- Passes heat from three power devices to one heat sink while insulating them from it.
- Datum: board's top, and the middle of the row.
- Heat sink: flat face 64 mm long, from 3 to 31 mm above the board.
- Devices: TO-247, 21 mm apart, backs 16 mm wide, from 4 to 25 mm above the board. About 14 x 17 mm of a back is bare metal, less a 7 mm circle of moulding round the screw. On one of a module's two pads, an end one is 22 mm wide and fully moulded.
- Each is clamped by an M3 screw 18.5 mm above the board.
- Up to 9 W a device; the pad may cost 10 K.
- Around 400 V across it; 2.5 mm of surface path wanted.
- Two a module, so 40,000 a year.

The pad needs to conduct heat, insulate, and yield under the screws to fill small gaps. Ceramic-filled silicone does all three. A 16 mm wide device has about 200 mm² of bare metal. At 0.5 mm thick, a 1.5 W/mK grade would give 0.0005 / (1.5 x 0.0002) = 1.7 K/W, so 9 W would cost 15 K and miss the 10 K by 5 K. The pad is therefore of a 3 W/mK grade, which gives 0.83 K/W and 7.5 K. Double the thickness would miss the 10 K.

One strip serves all three devices: a single piece to place, with no joints between neighbours. It is 64 mm long, like the sink, and runs from 2 to 28 mm above the board. It therefore stands out 2 mm below the TO-247 backs, and 3 mm above them and at the ends. With the pad's thickness, and the 1 mm by which it passes the sink's lower edge, the surface path round its outer edges is at least 3.5 mm.

The holes are 3.6 mm, like the TO-247's own, and pass M3 screws in insulating sleeves. With a bare screw, which is at the sink's potential, the surface path from a device's metal would be only about 2 mm: 0.5 mm short of the 2.5 mm. Each TO-247's screw therefore wears a PTFE sleeve with a 3 mm bore and a 0.2 mm wall, which ends in a recess round the sink's tapped hole, 6 mm wide and 1 mm deep. The recess lies within the 7 mm circle of moulding, so it costs no heat path. The sleeve is 6 mm long in 5 + 0.5 + 1 = 6.5 mm of room, through device, pad and recess, so the screw doesn't squeeze it. From the metal it is 1.7 mm to the hole's edge, 0.5 mm through the pad and at least 0.5 mm more down the sleeve to bare thread: 2.7 mm. The sink is further away. The fully moulded device needs no sleeve. Sleeves and recesses are asked of the heat sink's designer.

A steel-rule die with three punches cuts the outline and the holes in one stroke.

The model, in OpenSCAD:

```openscad
// Long thermal pad, of ceramic-filled silicone, 3 W/mK.

$fn = 96;

screw_hole = 3.6;  // passes an M3 screw in its insulating sleeve
device_pitch = 21;
device_z = 18.5;
pad_t = 0.5;
pad_z = [2, 28];

devices = 3;

function device_rows(devices) =
    [for (i = [0 : devices - 1]) (i - (devices - 1) / 2) * device_pitch];

function sink_length(devices) = devices * device_pitch + 1;

module pad() {
    translate([-pad_t, -sink_length(devices) / 2, pad_z[0]])
        cube([pad_t, sink_length(devices), pad_z[1] - pad_z[0]]);
}

module holes() {
    for (y = device_rows(devices))
        translate([0, y, device_z])
            rotate([0, 90, 0])
                cylinder(d = screw_hole, h = 4 * pad_t, center = true);
}

difference() {
    pad();
    holes();
}
```
